- Job: joins a pallet truck's tiller to the top of its steering column; must come off for service, and have no play when fitted.
- Datum: top face of the column bearing's inner ring, which carries this part. The ring is 30 mm inside and 38 mm outside.
- Column: 30 mm, ends 37.3 mm up, with an 8 mm key standing out 3 mm over 25 mm of length. A groove 7 mm wide, 27 mm across its floor, is centred 22.3 mm up.
- Bearing housing screws: washers reach 3 mm up from radius 40.5, heads 6.3 mm from radius 43.7.
- Two upright ears, 12.7 mm plate, are welded on top, 33 mm apart, one of them over the key. Their feet reach 39.1 mm from the axis.
- A plastic collar round it takes an M5 screw on each side, 22.3 mm up.
- Load: 300 N by hand at 0.5 m, so 150 N m in twist or bending.
- 200 a year.

Welded ears rule out hard steel, so the hub is S355, turned from bar. The body is 84 mm across, which takes the ears' feet with 3 mm to spare for the weld. It is 32 mm high and starts 6.3 mm up, clear of the housing's washers. A 36 mm boss reaches down and stands on the bearing's inner ring only.

The key carries the twist: 150 N m at 15 mm radius is 10 kN, about 200 MPa on the key's 17 x 3 mm flank, below yield before the clamp helps.

To take out play, a 2 mm slit opens the bore on one side and an M8 screw closes it. The screw lies 18 mm off the axis, so it passes through the column's groove and also keeps the hub from lifting. The keyway is broached before the ears are welded on, since one of them overhangs it by 1.8 mm. Welding pulls the bore, so boring to size, the screw's hole and the slit come after it.

The model, in CadQuery:

```python
"""Yoke hub; z = 0 is the underside of its 84 mm body, 6.3 mm above the top of the bearing's inner ring."""

import cadquery as cq

SIDES = (-1, 1)  # left, right
T12 = 12.7
PITCH = {3: 0.5, 4: 0.7, 5: 0.8, 6: 1, 8: 1.25, 10: 1.5, 12: 1.75, 18: 1, 20: 1.5}
CLEAR = {3: 3.4, 4: 4.5, 5: 5.5, 6: 6.6, 8: 9, 10: 11, 12: 13}
ROOF_Z = 679
ROOF_TOP = ROOF_Z + T12
COLUMN_D = 30
COLUMN_WAIST = 36
COLUMN_KEY = 8
COLUMN_KEYWAY = COLUMN_KEY + 0.05
STEADY_H = 6
STEADY_SEAT_H = 13
STEADY_SINK = 1
STEADY_FACE = ROOF_TOP - STEADY_SINK
STEADY_Z = STEADY_FACE + STEADY_H - STEADY_SEAT_H
HUB_Z, HUB_D, HUB_H = 703, 84, 32
HUB_BOSS = HUB_Z - STEADY_Z - STEADY_SEAT_H  # it stands on the bearing's inner ring
PINCH_X = 18
PINCH_Y = 18
PINCH_TAP = 26
PINCH_SINK_D = 14
HUB_SLIT = 2
COLLAR_SCREW_Z = 719


def aim(point, way):
    """A plane at point whose normal points along way, with its x along y."""
    return cq.Plane(origin=point, xDir=(0, 1, 0), normal=way)


def block(x0, x1, y0, y1, z0, z1):
    return cq.Workplane("XY", origin=(x0, y0, z0)).box(x1 - x0, y1 - y0, z1 - z0, centered=False)


def blind_tap(d, depth, place):
    """A tapped hole that goes down from its place, drilled three pitches deeper."""
    core, drilled = round(d - PITCH[d] + 0.01, 1), depth + 3 * PITCH[d]
    tip = cq.Solid.makeCone(
        core / 2, 0, 0.3 * core, place.toWorldCoords((0, 0, -drilled)), place.zDir * -1
    )
    return (
        cq.Workplane(place)
        .circle(d / 2)
        .extrude(-depth)
        .union(cq.Workplane(place).circle(core / 2).extrude(-drilled))
        .union(cq.Workplane(obj=tip))
    )


middle = COLLAR_SCREW_Z - HUB_Z
hub = (
    cq.Workplane("XY")
    .circle(HUB_D / 2)
    .extrude(HUB_H)
    .faces("<Z")
    .workplane()
    .circle(COLUMN_WAIST / 2)
    .extrude(HUB_BOSS)
    .faces("<Z")
    .workplane()
    .hole(COLUMN_D)
    .faces("<Z")
    .edges()
    .chamfer(0.5)
)
hub = hub.cut(
    block(0, COLUMN_D / 2 + 3.3, -COLUMN_KEYWAY / 2, COLUMN_KEYWAY / 2, -HUB_BOSS, HUB_H)
)
hub = hub.cut(block(-HUB_SLIT / 2, HUB_SLIT / 2, 0, HUB_D, -HUB_BOSS, HUB_H))

pinch = aim((0, PINCH_Y, middle), (1, 0, 0))
hub = hub.cut(cq.Workplane(pinch).circle(CLEAR[8] / 2).extrude(HUB_D))
hub = hub.cut(
    cq.Workplane(pinch)
    .workplane(offset=PINCH_X)
    .circle(PINCH_SINK_D / 2)
    .extrude(HUB_D - PINCH_X)
)
hub = hub.cut(blind_tap(8, PINCH_TAP, pinch))
for s in SIDES:
    hub = hub.cut(blind_tap(5, 14, aim((s * HUB_D / 2, 0, middle), (s, 0, 0))))

result = hub
```
